Each of a pipette's eight pistons needs an airtight, low-drag seal in a greased bore of Ø5, dragging with no more than 0.5 N over an 18 mm stroke at about 0.05 bar. It fits the piston's nose, which is Ø3 for its first 1 mm with a chamfered end, then Ø2.4 up to a Ø4.4 shoulder 2.8 mm from the end; the piston has a moulding line along its length that must not leak, the bore's mouth opens to Ø5.6, and its floor comes within 2.2 mm of the nose. The seals meet water and ethanol vapour, are autoclaved at 121 °C, and 40,000 are used a year.

A ring round the piston would leave the moulding line as a leak path, so the seal is a closed cap over the whole nose. Air can then escape only past the lip.

EPDM stands steam and ethanol vapour. Mineral grease would swell it until it drags, so the bore's grease must be silicone or PFPE. The cap is stretched over the Ø3 nose and closes at Ø2.2 on the Ø2.4 neck. It is 0.1 mm longer than the neck, so it sits squeezed against the shoulder and cannot shift when the stroke reverses.

The body stays at Ø4.6 or less, clear of the bore. Only the lip touches: Ø5.3, bent in by 0.15 mm, 0.3 mm high and hollow inside, so it flexes easily and drags little. It enters the Ø5.6 mouth without catching. The cap reaches 1.8 mm beyond the nose, 0.4 mm short of the floor.

It is compression moulded and parted at the shoulder behind the lip, where flash cannot reach the bore.

The part in CadQuery (millimetres):

```python
"""Lip seal. A closed cap over the piston's nose, so that the lip is the only way out for the air."""

import cadquery as cq

BORE = 5
SEAL_SEAT = (1, 2.8)
SEAL_SHOULDER = -0.6
PISTON_NOSE = [(0, 0), (1.1, 0), (1.5, 0.5), (1.5, SEAL_SEAT[0])]


def turned(*points):
    """A round body about Z from its (radius, height) outline."""
    return cq.Workplane("XZ").polyline(points).close().revolve(360, (0, 0, 0), (0, 1, 0))


(low, top), lip = SEAL_SEAT, BORE / 2 + 0.15
# 50 Shore A, greased: only the lip touches the bore
seal = turned(*PISTON_NOSE, (1.1, low), (1.1, top + 0.1), (2.2, top + 0.1), (2.3, SEAL_SHOULDER),
              (lip, -1.5), (lip, -1.8), (2, -1.8), (1.6, -0.9), (0, -0.9))

result = seal
```
